One driven wheel of a light overhead bridge runs on a 12 mm round steel rail whose sideways position may be 2 mm off, while a wheel on the opposite rail does the guiding. Its 8 mm shaft, with a flat 1 mm deep, lies 21 mm above the rail's axis and brings 0.3 N m at 120 rpm; from the rail's middle there is room for 12 mm inward and 27 mm outward along the shaft, and a 3 mm round belt, 10 mm outward, must pass the drive on to a second wheel at a pitch diameter of 28 mm. The wheel carries about 25 N, should run quietly without oil above a display of prizes, and is needed 200 times a year.

Quiet running without oil suggests acetal, turned from bar, since 200 a year would not repay a mould.

The shaft's height above the rail gives a 30 mm tread. It has no flanges, so the rail may wander. Acetal alone grips steel poorly, so a groove 3 mm wide on a 26 mm seat takes a 2.5 mm O-ring, which stands 0.5 mm proud. With the rail 2 mm off, the ring still touches before the tread does.

The wheel is 27 mm long: 14 mm of tread, 6 mm for the belt and a 7 mm hub of 24 mm diameter. It reaches 7 mm inward and 20 mm outward. The belt's round groove lies 10 mm from the rail's middle.

The broached D bore has 0.02 mm of play a side and carries the torque on the shaft's flat. An M4 set screw in the hub only holds the wheel in place, so its thread in plastic sees little load.

The part in FreeCAD (millimetres):

```python
"""Plain wheel."""

import FreeCAD as App
import Part
from FreeCAD import Vector

SHAFT_D = 8
SHAFT_FLAT = 1
FLAT_R, BORE_PLAY, LEAD_IN = SHAFT_D / 2 - SHAFT_FLAT, 0.02, 0.4  # driven hubs have D bores, with this play a side on h9 bar
WHEEL_ROOT, WHEEL_TREAD, BELT_LAND, BELT_WIDTH, BELT_PITCH_D, BELT_D = 30, 14, 30, 6, 28, 3  # wheels
HUB_D, HUB_LENGTH, TYRE_SEAT, TYRE_GROOVE = 24, 7, 26, 3  # groove for an O-ring 26 x 2.5, which grips the track
WHEEL_LENGTH = WHEEL_TREAD + BELT_WIDTH + HUB_LENGTH


def half_section(points):
    """A turned piece's outline as (radius, z), ready to revolve about z."""
    return Part.makePolygon([Vector(r, 0, z) for r, z in points]).Edges


def hub_bore(length):
    """A D bore; the shaft enters by the lead-in at z = 0."""
    bore = Part.makeCylinder(SHAFT_D / 2 + BORE_PLAY, length)
    flat = Part.makeBox(SHAFT_D, 2 * SHAFT_D, length, Vector(FLAT_R + BORE_PLAY, -SHAFT_D, 0))
    lead_in = Part.makeCone(SHAFT_D / 2 + LEAD_IN, 0, SHAFT_D / 2 + LEAD_IN)
    return bore.cut(flat).fuse(lead_in)


def wheel_profile():
    """Half of the wheel's section, with the grooves for tyre and belt."""
    belt_end = WHEEL_TREAD + BELT_WIDTH
    tyre_z0, tyre_z1 = (WHEEL_TREAD - TYRE_GROOVE) / 2, (WHEEL_TREAD + TYRE_GROOVE) / 2
    belt_r, belt_z = BELT_PITCH_D / 2, WHEEL_TREAD + BELT_WIDTH / 2
    belt_z0, belt_z1 = belt_z - BELT_D / 2, belt_z + BELT_D / 2

    tread = half_section([
        (0, 0), (WHEEL_ROOT / 2, 0),
        (WHEEL_ROOT / 2, tyre_z0), (TYRE_SEAT / 2, tyre_z0), (TYRE_SEAT / 2, tyre_z1), (WHEEL_ROOT / 2, tyre_z1),
        (BELT_LAND / 2, belt_z0), (belt_r, belt_z0),
    ])
    belt_groove = Part.Arc(
        Vector(belt_r, 0, belt_z0), Vector(belt_r - BELT_D / 2, 0, belt_z), Vector(belt_r, 0, belt_z1)
    ).toShape()
    hub = half_section([
        (belt_r, belt_z1), (BELT_LAND / 2, belt_z1),
        (BELT_LAND / 2, belt_end), (HUB_D / 2, belt_end), (HUB_D / 2, WHEEL_LENGTH - 0.5), (HUB_D / 2 - 0.5, WHEEL_LENGTH),
        (0, WHEEL_LENGTH), (0, 0),
    ])
    return Part.Face(Part.Wire(tread + [belt_groove] + hub))


def make_plain_wheel():
    part = wheel_profile().revolve(Vector(0, 0, 0), Vector(0, 0, 1), 360)
    part = part.cut(hub_bore(WHEEL_LENGTH))
    # radial screw hole, from the bore out through the hub's flank
    screw_hole = Part.makeCylinder(2, HUB_D / 2 + 1, Vector(0, 0, WHEEL_LENGTH - HUB_LENGTH / 2), Vector(1, 0, 0))
    return part.cut(screw_hole).removeSplitter()


result = make_plain_wheel()
Part.show(result)
```
